- Guards the intake of a ducted propeller on a toy quadcopter. Owners remove it by hand to change the propeller.
- Datum: the duct's rim plane and axis, z up out of the intake.
- Duct bore: radius 21.8.
- Three pockets, 120° apart, open from above: radius 23.15, 2.5 deep, 9.5° wide. Beside each, over the next 4°, a ledge spans the bore's edge with its underside at z = −1.1 and free room below to radius 22.6.
- Propeller: radius 20.1, blades below the rim; its hub, radius 1.8, rises to z = 2. It turns at 32,000 rpm.
- Air must pass freely, since every gram of thrust counts.
- Knocks from furniture and falls from 1 m.
- Four per toy: 400,000 a year.

Thin spokes that must survive knocks call for a stiff material, so the grille is nylon 6 with 30% glass, injection moulded. The tool parts on a dome through the middle of the spokes.

A hoop 2.5 high and 0.9 thick sits just inside the bore. Its inner radius of 20.8 leaves the propeller 0.7 mm. Eight spokes of 1.05 mm rise to a ring at z = 5.2, whose underside is 2.6 mm higher than the hub's top. The spokes flare where they join ring and hoop. Few thin spokes keep the airway open, but alone the ring's 18.8 mm opening would admit a finger. So would the gaps between the spokes, which would pass a 10 mm rod, and the blades turn barely 5 mm below the ring. No opening may pass a child's finger, 8.6 mm thick. Four of the spokes therefore run on inward to meet in a cross, and one more ring joins the spokes at radius 17. It is 0.95 mm thick, a little less than the spokes, so that it ends cleanly in their sides. The cross's bars are six-sided, 1.2 mm wide at the tool's parting and 0.6 mm at top and bottom, so that they leave both halves freely. No opening is wider than 7.1 mm, and a fingertip dips in some 2 mm, clear of the blades. Cross and outer ring cover a tenth of the airway and cost about 6 g of the 65 g of thrust that the four ducts would have without them. The 59 g left must lift a toy that they bring from 46 g to 46.6 g, so the thrust must be measured.

Three lugs drop into the pockets and stop the grille turning. Beside each is a tongue that reaches 0.45 mm under the ledge. The tongue slopes both ways, so the grille snaps in and pulls off by its spokes without a tool.

The part in build123d (millimetres):

```python
"""Grille."""

from build123d import *

POCKET_R, ROOF = 23.15, 1.1
HOOP_R, HOOP_T, HOOP_H = 21.7, 0.9, 2.5
EYE_R, EYE_Z, EYE_D = 10, 5.2, 1.2
CROSS_W = (1.2, 0.6)  # of its six-sided bars, at the parting and at top and bottom
RING_R, RING_Z, RING_D = 17, 4.52, 0.95  # on the spokes' middle line, and thinner than they are, so that it ends in their sides
SPOKES, SPOKE_D, SPOKE_CLOCK = 8, 1.05, -10
SPOKE_KNEE, SPOKE_FOOT = (16.2, 4.65), (20.9, -0.7)
SPOKE_BLEND = [(0, 2.9), (0.6, 1.75), (1.2, 1.2), (2, 0.95)]  # from a spoke's end, width
LUG_ARC, TONGUE_ARC = (-6.5, 2.5), (2.5, 6.5)
TONGUE_R, TONGUE_CREST = 22.25, (-1.7, -1.85)  # the tongue snaps 0.45 under its roof and slopes both ways, so that the grille pulls off by its spokes


def turned(profile, arc=(0, 360)):
    """An (r, z) outline revolved about z."""
    with BuildPart() as part:
        with BuildSketch(Plane.XZ.rotated((0, 0, arc[0]))):
            Polygon(*profile, align=None)
        revolve(axis=Axis.Z, revolution_arc=arc[1] - arc[0])
    return part.part


def sector(radii, zs, arc):
    return turned([(radii[0], zs[0]), (radii[1], zs[0]), (radii[1], zs[1]), (radii[0], zs[1])], arc)


def thirds(first):
    return [Rot(0, 0, first + 120 * k) for k in range(3)]


def spoke_path():
    with BuildLine(Plane.XZ) as path:
        Line((EYE_R, EYE_Z), SPOKE_KNEE)
        TangentArc(SPOKE_KNEE, SPOKE_FOOT, tangent=(SPOKE_KNEE[0] - EYE_R, SPOKE_KNEE[1] - EYE_Z))
    return path.wire()


def spoke_blend(path, end):
    """The flare with which a spoke runs into the eye (end 0) or the hoop (end 1)."""
    with BuildPart() as part:
        for reach, width in SPOKE_BLEND:
            at = abs(end - (reach + end * 0.3) / path.length)
            with BuildSketch(Plane(path @ at, x_dir=(0, 1, 0), z_dir=path % at)):
                Ellipse(width / 2, SPOKE_D / 2 - 0.06)
        loft()
    return part.part


path = spoke_path()
with BuildPart() as spoke:
    with BuildSketch(Plane(path @ 0, z_dir=path % 0)):
        Circle(SPOKE_D / 2)
    sweep(path=path)
    add([spoke_blend(path, end) for end in (0, 1)])
with BuildPart() as bar:
    with BuildSketch(Plane.YZ.offset(-EYE_R)):
        wide, flat, high = CROSS_W[0] / 2, CROSS_W[1] / 2, SPOKE_D / 2
        Polygon((wide, 0), (flat, high), (-flat, high), (-wide, 0), (-flat, -high), (flat, -high), align=None)
    extrude(amount=2 * EYE_R)
with BuildPart() as part:
    inside = HOOP_R - HOOP_T
    add(turned([(inside, -HOOP_H), (HOOP_R - 0.2, -HOOP_H), (HOOP_R, -HOOP_H + 0.3), (HOOP_R, 0), (inside, 0)]))
    with Locations((0, 0, EYE_Z)):
        Torus(EYE_R, EYE_D / 2)
    # four spokes run on into a cross, and a second ring joins all eight, so that no finger passes
    add([Pos(0, 0, EYE_Z) * Rot(0, 0, SPOKE_CLOCK + turn) * bar.part for turn in (0, 90)])
    with Locations((0, 0, RING_Z)):
        Torus(RING_R, RING_D / 2)
    with PolarLocations(0, SPOKES, SPOKE_CLOCK):
        add(spoke.part)
    foot = HOOP_R - 0.1
    tongue = turned([(inside + 0.3, 0.3 - ROOF), (foot, 0.3 - ROOF), *((TONGUE_R, z) for z in TONGUE_CREST), (foot + 0.1, -HOOP_H), (inside + 0.3, -HOOP_H)], TONGUE_ARC)
    lug = sector((inside + 0.3, POCKET_R - 0.15), (-HOOP_H, -0.2), LUG_ARC)
    add([turn * piece for turn in thirds(0) for piece in (lug, tongue)])

result = part.part
```
